Design the front bearing of a hand-turned tilting shaft on a welding carriage. It also serves as the face that a friction washer rubs on, which keeps the torch from dropping.

- Shaft: 11.96 mm in diameter, 95 N radial load, a few degrees at a time, greased.
- Gearbox wall: 3.9 mm thick with a 16 mm reamed seat. A disc spring stands against the wall's inside, so nothing may protrude there.
- Friction washer: 19 mm outside, 12.2 mm inside and 2 mm thick. It presses on the bush's outer face with 830 N and drags with 2.6 N m. The bush mustn't turn.
- Beyond the washer, a block turns with the shaft. Everything standing on the bush's outer face must fit in the washer's 2 mm.
- Recesses 6 mm wide for other screws lie round the seat, the nearest 19.2 mm from the axis. They must stay open.

Yearly quantity: 400.

One piece has to be both bearing and rubbing face, which suits phosphor bronze. Seat, shoulder and bore are turned in one chucking, so the flange seats square to the bore; the rubbing face is faced afterwards. The outside is nickel-plated.

The body is 3.8 mm long, 0.1 mm short of the wall, and stays clear of the spring. With the 2 mm flange the bore is 5.8 mm long, of which 5.2 mm bears between the chamfers: 95 N on 12 x 5.2 mm is 1.5 MPa. The washer presses the flange with 830 N on 159 mm², or 5 MPa.

Three M2.5 screws on a 24.6 mm circle stop it turning, at about 70 N each. That circle puts their 4.75 mm heads 0.4 mm outside the washer. Button heads are 1.4 mm high and pass under the block. The flange is 32 mm across, and so just clears the neighbouring recesses, which begin 16.2 mm from the axis.

CAD program (build123d, mm):

```python
"""Flange bush."""

import math
from typing import NamedTuple
from build123d import *

UP = (0, 0, 1)
DOWN = (0, 0, -1)
RIGHT = (1, 0, 0)
BACK = (0, 1, 0)
PITCH = {2.5: 0.45, 3: 0.5, 4: 0.7, 5: 0.8, 6: 1, 8: 1.25}  # ISO metric coarse
CLEAR = {2.5: 2.9, 3: 3.4, 4: 4.5, 5: 5.5, 6: 6.6, 8: 8.5}
SLIP = 0.02  # play of the body in the wall's seat
LEAD_IN = 0.3  # chamfer at the mouth of a reamed bore
SWIVEL_T = 19
GEAR_W = 8
SHAFT_D = 12
DISC_H = 1.1
SHIM = (12, 18, 0.5)
GEAR_WALL = (SWIVEL_T - GEAR_W) / 2 - SHIM[2] - DISC_H
BUSH_D = 16
BUSH_FLANGE = 32
BUSH_T = 2
BUSH_PCD = 24.6


class Holes(NamedTuple):
    """A pattern of like holes. depth: of the full diameter, or of the thread."""
    name: str
    way: tuple
    places: list
    d: float
    depth: float
    kind: str = "drill"  # drill, tap or ream
    blind: bool = False
    sink: float = 0  # diameter of a 90 degree countersink
    counterbore: tuple = ()
    fine: float = 0  # pitch of a fine thread

    @property
    def pitch(self):
        return self.fine or PITCH[self.d]

    @property
    def mouth(self):
        return self.sink or self.d + (2 * LEAD_IN if self.kind == "ream" else 0)

    @property
    def core(self):
        return {"drill": lambda: self.d, "ream": lambda: self.d - 0.2, "tap": lambda: self.d - self.pitch}[self.kind]()

    @property
    def core_depth(self):
        return self.depth + (0 if not self.blind or self.kind == "drill" else 1 if self.kind == "ream" else 1.7 * self.pitch)


def both_ends(name, way, places, d, depth):
    """A reamed through bore, as seen from each of its chamfered ends."""
    far = [tuple(v + w * depth for v, w in zip(p, way)) for p in places]
    return [Holes(name, way, places, d, depth, "ream"), Holes(name, tuple(-w for w in way), far, d, depth, "ream")]


def on(points, z=0):
    return [(x, y, z) for x, y in points]


def ring(pcd, count, start=0):
    return [(pcd / 2 * math.cos(a), pcd / 2 * math.sin(a)) for a in (math.radians(start + 360 * k / count) for k in range(count))]


BUSH_SCREWS = ring(BUSH_PCD, 3)
BUSH_HOLES = [Holes("screws", UP, on(BUSH_SCREWS, -BUSH_T), CLEAR[2.5], BUSH_T)]
BUSH_L = GEAR_WALL - 0.1
BUSH_OUTLINE = [(BUSH_FLANGE, -BUSH_T), (BUSH_FLANGE, 0), (BUSH_D - SLIP, 0), (BUSH_D - SLIP, BUSH_L - 0.4), (BUSH_D - SLIP - 0.8, BUSH_L)]
BUSH_BORE = both_ends("bore", DOWN, [(0, 0, BUSH_L)], SHAFT_D, BUSH_L + BUSH_T)
HANG = (Align.CENTER, Align.CENTER, Align.MAX)


def at(point, z=UP, x=None):
    """The place at a point whose z points along z."""
    return Location(Plane(point, x_dir=x or (BACK if abs(z[0]) > 0.9 else RIGHT), z_dir=z))


def bore(patterns):
    """Cuts hole patterns into the piece that is being built."""
    for h in patterns:
        with Locations(*[at(p, tuple(-v for v in h.way)) for p in h.places]):
            Cylinder(h.d / 2, h.depth, align=HANG, mode=Mode.SUBTRACT)
            if h.blind:
                Cylinder(h.core / 2, h.core_depth, align=HANG, mode=Mode.SUBTRACT)
                with Locations((0, 0, -h.core_depth)):
                    Cone(0, h.core / 2, 0.3 * h.core, align=HANG, mode=Mode.SUBTRACT)
            if h.mouth > h.d:
                Cone(0, h.mouth / 2, h.mouth / 2, align=HANG, mode=Mode.SUBTRACT)
            if h.counterbore:
                Cylinder(h.counterbore[0] / 2, h.counterbore[1], align=HANG, mode=Mode.SUBTRACT)


def half_section(outline, bore_d=0):
    """The sketch that is revolved about z, from (diameter, z) points and a plain bore."""
    points = [(bore_d, outline[0][1]), *outline, (bore_d, outline[-1][1]), (bore_d, outline[0][1])]
    with BuildSketch(Plane.XZ) as section:
        with BuildLine():
            for a, b in zip(points, points[1:]):
                if len(b) > 2:
                    RadiusArc((a[0] / 2, a[1]), (b[0] / 2, b[1]), -b[2])
                elif a[:2] != b:
                    Line((a[0] / 2, a[1]), (b[0] / 2, b[1]))
        make_face()
    return section.sketch


with BuildPart() as bush:
    revolve(half_section(BUSH_OUTLINE), Axis.Z)
    bore(BUSH_BORE + BUSH_HOLES)

result = bush.part
```
